At the foot of an electric cylinder, a block joins the barrel to the belt case and holds the ball screw's bearings. Take zero on the screw's axis at the case's upper face. Two angular contact bearings, 25 × 52 × 15 mm each, sit on a clamping ring that reaches 6 mm up from that face. The 32 mm screw continues upward, with a plain ground land for a seal just above the bearings, and its grease must not reach the belt; a 32 × 45 × 7 mm lip seal is available. The barrel above is 95 mm square with an 82 mm bore, which must stand true to the screw. Four M8 screws come up from the case at (±37, ±37) into the barrel. A rubber stop, 38 mm bore and 64 outside, needs a flat seat round the screw inside the barrel. Thrust reaches 11.5 kN either way. Light weight matters, and the quantity is 180 a year.

Screw and barrel must share one axis, so the bearing seat and the barrel's spigot are cut in the same block. I mill it from 6061, 95 mm square to match the barrel, and anodise it.

From below, a 52 mm seat runs 36 mm deep: 6 for the clamping ring and 30 for the two bearings. Above it a 45 mm seat, 8 mm deep, takes the seal, and a 36 mm hole lets the screw through. The step between the two seats stops the bearings when the leg pulls. The bearing's 1 mm corner and the seal seat's lead-in leave a contact from 46 to 50 mm across. Its 300 mm² or so takes 11.5 kN at 38 MPa, which 6061 bears easily.

The block is 50 mm high, which leaves a solid lip over the seal. On top, a spigot of 81.8 mm stands 5 mm into the barrel's bore and centres it with 0.2 mm of play. Its flat end is the seat for the rubber stop.

The M8 screws pass straight through 9 mm holes.

The model, in build123d:

```python
"""Bearing block."""

import math
from build123d import *

CLEAR = {4: 4.5, 5: 5.5, 6: 6.6, 8: 9, 10: 11, 12: 13.5}
LEAD_IN = 0.5


def corners(x, y):
    return [(-x, -y), (x, -y), (x, y), (-x, y)]


YOKE_TOP = 92
BOTTOM_T, BODY_T, LID_T = 20, 58, 22
BODY_Z = YOKE_TOP + BOTTOM_T
LID_Z = BODY_Z + BODY_T
CASE_TOP = LID_Z + LID_T
BLOCK_T, BLOCK_CORNER, SPIGOT_D, SPIGOT_H = 50, 3, 81.8, 5
BARREL_W = 95
PORTS = corners(37, 37)
SCREW_D = 32
THRUST = (25, 52, 15)  # 7205 angular contact pair
RING_L = 12
RING_SINK = 6
SCREW_WAY = 36
SCREW_SEAL, SCREW_SEAL_SEAT = (SCREW_D, 45, 7), 8  # keeps the screw's grease from the belt
THRUST_Z = CASE_TOP - RING_SINK + RING_L
THRUST_SEAT = THRUST_Z + 2 * THRUST[2] - CASE_TOP
ON_BASE, UNDER_TOP = (Align.CENTER, Align.CENTER, Align.MIN), (Align.CENTER, Align.CENTER, Align.MAX)
MIDDLE = [(0, 0)]


def under(z):
    """A face that looks down. Spots on it keep their x and y."""
    return Plane((0, 0, z), (1, 0, 0), (0, 0, -1))


def on(face, spots):
    return [(x, -y) for x, y in spots] if face.z_dir.Z < 0 else spots


def holes(face, spots, *steps, lead_in=0):
    """Holes sunk into a face, each step a diameter and a depth."""
    with Locations(face), Locations(*on(face, spots)):
        for d, depth in steps:
            Cylinder(d / 2, depth, align=UNDER_TOP, mode=Mode.SUBTRACT)
        if lead_in:
            Cone(steps[0][0] / 2, steps[0][0] / 2 + lead_in, lead_in, align=UNDER_TOP, mode=Mode.SUBTRACT)


END_BLOCK = [point for x, y in corners(BARREL_W / 2, BARREL_W / 2)
             for point in [(x, y - math.copysign(BLOCK_CORNER, y)), (x - math.copysign(BLOCK_CORNER, x), y)][::1 if x * y > 0 else -1]]


def end_block(thickness):
    """The barrel's square with a spigot on top that centres it in the bore."""
    with BuildPart() as block:
        with BuildSketch():
            Polygon(*END_BLOCK, align=None)
        extrude(amount=thickness)
        Cylinder(SPIGOT_D / 2, thickness + SPIGOT_H, align=ON_BASE)
        chamfer(block.edges().sort_by(Axis.Z)[-1], LEAD_IN)
    return block.part


block = end_block(BLOCK_T)
with BuildPart() as piece:
    add(block)
    holes(under(0), MIDDLE, (THRUST[1], THRUST_SEAT), (SCREW_WAY, BLOCK_T + SPIGOT_H), lead_in=LEAD_IN)
    holes(under(THRUST_SEAT), MIDDLE, (SCREW_SEAL[1], SCREW_SEAL_SEAT), lead_in=LEAD_IN)
    holes(under(0), PORTS, (CLEAR[8], BLOCK_T))

result = piece.part
```
